Where the lead leaves a small servo's metal case it needs a guard against chafing and tugs, so that no pull reaches the solder joints. Sizes are from the outer face of the end wall and the centre of the lead.

- Lead: three cores of 1.25 mm, flat side by side.
- Opening: 4.5 mm wide and 5 mm high, centred on the lead, through a wall 2.8 mm thick. It is a notch, open at the top until the next case section closes it.
- Inside: 1 mm free between the wall and a circuit board.
- Outside: the guard may stand out 6 mm.
- The lead is bent sharply in a wing bay and handled at each fitting.
- No glue; it goes in by hand with the lead already threaded.
- 3,000 a year.

The closing case can do the gripping, so this is a soft part: NBR, transfer moulded, with a flat slide forming the 3.75 × 1.25 mm way for the cores.

The neck fills the notch at 4.5 × 5 mm. At its middle, a bead stands 0.4 mm proud above and below. Closing the case presses the 5.8 mm back to 5 mm. With 1.25 mm of that height taken by the lead, the rubber gives 0.8 / 4.55, about 18%, and clamps the cores.

A flange inside, 5.8 mm wide and 0.8 mm thick, keeps a tug from drawing the grommet out, and still clears the board. Outside, a 5.4 mm square shoulder covers the notch's edges.

From there the guard tapers over 5 mm to 4.7 × 3.2 mm. The thinner tip yields first, so the lead bends in a curve and not at the metal edge.

CAD program (build123d, mm):

```python
"""Grommet. Along z, from the outer face of the case outward; its y is up."""

from build123d import *

LENGTH = 30
LOWER_SEAM = 20.5
ROOM_X0 = -12.2
CORE_D = 1.25
LEAD_Z = 18
GROMMET_ROOT, GROMMET_TIP, GROMMET_L, GROMMET_R = (5.4, 5.4), (4.7, 3.2), 5, 0.7
NOTCH_W, NOTCH_Z, NOTCH_R = 4.5, 2 * LEAD_Z - LOWER_SEAM, 0.5
FLANGE_W, FLANGE_T = 5.8, 0.8
BEAD_H, BEAD_L = 0.4, 2.2  # closing the case squeezes these beads, 18% of the rubber, which then grips the lead


def lead_plan():
    """Three cores side by side."""
    with BuildSketch() as plan:
        SlotCenterToCenter(2 * CORE_D, CORE_D)
    return plan.sketch


neck = LENGTH / 2 + ROOM_X0
neck_h = LOWER_SEAM - NOTCH_Z
with BuildPart() as grommet:
    for height, size in (0, GROMMET_ROOT), (GROMMET_L, GROMMET_TIP):
        with BuildSketch(Plane.XY.offset(height)):
            RectangleRounded(*size, GROMMET_R)
    loft(ruled=True)
    fillet(grommet.edges().group_by(Axis.Z)[-1], 0.2)
    with BuildSketch():
        RectangleRounded(NOTCH_W, neck_h, NOTCH_R + 0.3)
    extrude(amount=-neck)
    with BuildSketch(Plane.XY.offset(-neck / 2)):
        RectangleRounded(NOTCH_W, neck_h + 2 * BEAD_H, NOTCH_R + 0.3)
    extrude(amount=BEAD_L / 2, both=True)
    with BuildSketch(Plane.XY.offset(-neck)):
        RectangleRounded(FLANGE_W, neck_h, NOTCH_R)
    extrude(amount=-FLANGE_T)
    extrude(lead_plan(), GROMMET_L, both=True, mode=Mode.SUBTRACT)

result = grommet.part
```
